A servo motor needs the middle of its body, 126 mm long between two end shields, to hold the stator and carry its heat into still air; 6,000 are made a year. Measured from the front face, the steel stator pack is 106.1 mm in diameter, lies from 22 to 106 mm, goes in from the rear, brings up to 29 Nm and has a notch 5.1 mm wide and 1.75 mm deep along its underside; resin is cast in front of it. The shields have spigots 5.5 mm long, for bores of 104 mm in front and 106 mm behind, and are clocked by a 4 mm dowel at each end, 51 mm sideways and 30 mm below the axis, while four M5 tie bolts run through at 30 mm sideways and 51 mm up or down, and four M8 mounting bolts on a 130 mm circle, at 45 degrees, must pass outside from behind.

The section is the same from end to end, so I extrude it in 6063-T6 and saw it. The profile then brings the 6 mm tie-bolt ways, sixteen outer grooves, and reliefs of 8.5 mm radius round the mounting bolts. Between a relief and the 106 mm bore, 3.5 mm of wall remains.

The bore is extruded at 102 mm. Turning opens it to 104 mm for 7 mm at the front, and to 106 mm from the rear up to 22 mm, which leaves a 2 mm shoulder as the stator's stop. Between the two cuts, eight ribs 1.5 mm high survive and key the resin.

The pack is 0.1 mm oversize, so the warmed housing shrinks on it. That grip is lost about 86 K above room temperature. Two 5 mm holes through the underside, at 34 and 94 mm, therefore take pins that stand in the pack's notch; at 29 Nm each pin sees about 14 MPa in shear.

CAD program (build123d, mm):

```python
"""Housing."""

from math import radians, sqrt, tan
from build123d import *

FRAME = 116
BOLT_CIRCLE = 130
FRONT_JOINT = 18
STACK_FROM, STACK = 40, 84
STACK_TO = STACK_FROM + STACK
REAR_JOINT = 144
RELIEF_R = 8.5  # room for an M8 head behind each bolt hole
RIBBED_W = 60
GROOVE_W, GROOVE_DEPTH, GROOVES_AT = 2, 4, (19, 24)
RIB_TIP_R = 0.6
REGISTER_D, STATOR_D = 104, 106
LEAD_IN = 0.5
LOBE_NEAR, LOBE_FAR = 30, 51
CORNERS = ((1, 1), (-1, 1), (-1, -1), (1, -1))
TIE_SPOTS = [(x * LOBE_NEAR, y * LOBE_FAR) for x, y in CORNERS]
TIE_WAY = 6  # as extruded
RAW_BORE, FRONT_REGISTER_L = 102, 7
BORE_RIBS, BORE_RIB_W, BORE_RIB_H, BORE_RIB_R = 8, 4, 1.5, 0.5
DOWEL_SPOT = (LOBE_FAR, -LOBE_NEAR)  # one at each end of the housing clocks the shields
DOWEL_D = 4
DOWEL_EDGE = 0.3
DOWEL_SEAT_DEPTH = 7.5
STATOR_PIN_D = 5
STATOR_PIN_L = 6
STATOR_PINS_AT = (STACK_FROM + 12, STACK_TO - 12)
FOOT_R = 0.8
FROM_LEFT = (Align.MIN, Align.CENTER)


def lathe_section(points, rounded=(), radius=FOOT_R):
    """A section of (radius, z) points, to be revolved about Z. rounded: the numbers of the corners that get a radius."""
    with BuildSketch(Plane.XZ) as section:
        Polygon(*points, align=None)
        if rounded:
            fillet([section.vertices().sort_by_distance((*points[k], 0))[0] for k in rounded], radius)
    return section.sketch


def pin_hole(d, depth, point=118):
    """A blind hole down from z = 0, with a lead-in and the drill's point."""
    r = d / 2
    with BuildPart() as hole:
        revolve(lathe_section([(0, 0), (r + DOWEL_EDGE, 0), (r, -DOWEL_EDGE), (r, -depth), (0, -depth - r / tan(radians(point / 2)))]), Axis.Z)
    return hole.part


BOLT_AT = BOLT_CIRCLE / 2 / sqrt(2)
LOBE_EDGE = BOLT_AT - RELIEF_R


def ribbed_cuts(grow=0.0):
    """What the ribbed outline lacks of the square: bolt reliefs with bevelled lobes, and grooves."""
    edge, past, bevel = LOBE_EDGE - grow, FRAME / 2 + 3, (FRAME + RIBBED_W) / 2 - grow * sqrt(2)
    with BuildSketch() as corner:
        Polygon((edge, edge), (bevel - edge, edge), (past, bevel - past), (past, past), (bevel - past, past), (edge, bevel - edge), align=None)
        fillet(corner.vertices().sort_by_distance((0, 0, 0))[0], RELIEF_R + grow)
    with BuildSketch() as side:
        add(corner.sketch)
        with Locations(*[(FRAME / 2, way * y) for y in GROOVES_AT for way in (1, -1)]):
            SlotOverall(2 * (GROOVE_DEPTH + grow), GROOVE_W + 2 * grow)
    with BuildSketch() as cuts:
        with PolarLocations(0, 4):
            add(side.sketch)
    return cuts.sketch


def housing_profile():
    with BuildSketch() as profile:
        Rectangle(FRAME, FRAME)
        add(ribbed_cuts(), mode=Mode.SUBTRACT)
        fillet(profile.vertices().filter_by(lambda v: max(abs(v.X), abs(v.Y)) > FRAME / 2 - 0.01), RIB_TIP_R)
    return profile.sketch


HOUSING_L = REAR_JOINT - FRONT_JOINT
HOUSING_SHOULDER = STACK_FROM - FRONT_JOINT


def housing_bore():
    """The bore as extruded. Its ribs stay in front of the stator, where they key the potting."""
    tip = RAW_BORE / 2 - BORE_RIB_H
    with BuildSketch() as bore:
        Circle(RAW_BORE / 2)
        with PolarLocations(tip, BORE_RIBS, 180 / BORE_RIBS):
            RectangleRounded(3 * BORE_RIB_H, BORE_RIB_W, BORE_RIB_R, align=FROM_LEFT, mode=Mode.SUBTRACT)
    return bore.sketch


front, rear = REGISTER_D / 2, STATOR_D / 2
with BuildPart() as housing:
    with BuildSketch():
        add(housing_profile())
        add(housing_bore(), mode=Mode.SUBTRACT)
        with Locations(*TIE_SPOTS):
            Circle(TIE_WAY / 2, mode=Mode.SUBTRACT)
    extrude(amount=HOUSING_L)
    revolve(lathe_section([(0, 0), (front + LEAD_IN, 0), (front, 2 * LEAD_IN), (front, FRONT_REGISTER_L), (0, FRONT_REGISTER_L)]), Axis.Z, mode=Mode.SUBTRACT)
    # the stator is shrunk in from the rear, against the shoulder
    revolve(lathe_section([(0, HOUSING_SHOULDER), (rear, HOUSING_SHOULDER), (rear, HOUSING_L - 2 * LEAD_IN), (rear + LEAD_IN, HOUSING_L), (0, HOUSING_L)]),
            Axis.Z, mode=Mode.SUBTRACT)
    with Locations(Plane((*DOWEL_SPOT, 0), z_dir=(0, 0, -1)), Plane((*DOWEL_SPOT, HOUSING_L))):
        add(pin_hole(DOWEL_D, DOWEL_SEAT_DEPTH), mode=Mode.SUBTRACT)
    with Locations(*[Plane((0, -FRAME / 2, station - FRONT_JOINT), z_dir=(0, -1, 0)) for station in STATOR_PINS_AT]):
        add(pin_hole(STATOR_PIN_D, STATOR_PIN_L), mode=Mode.SUBTRACT)

result = housing.part
```
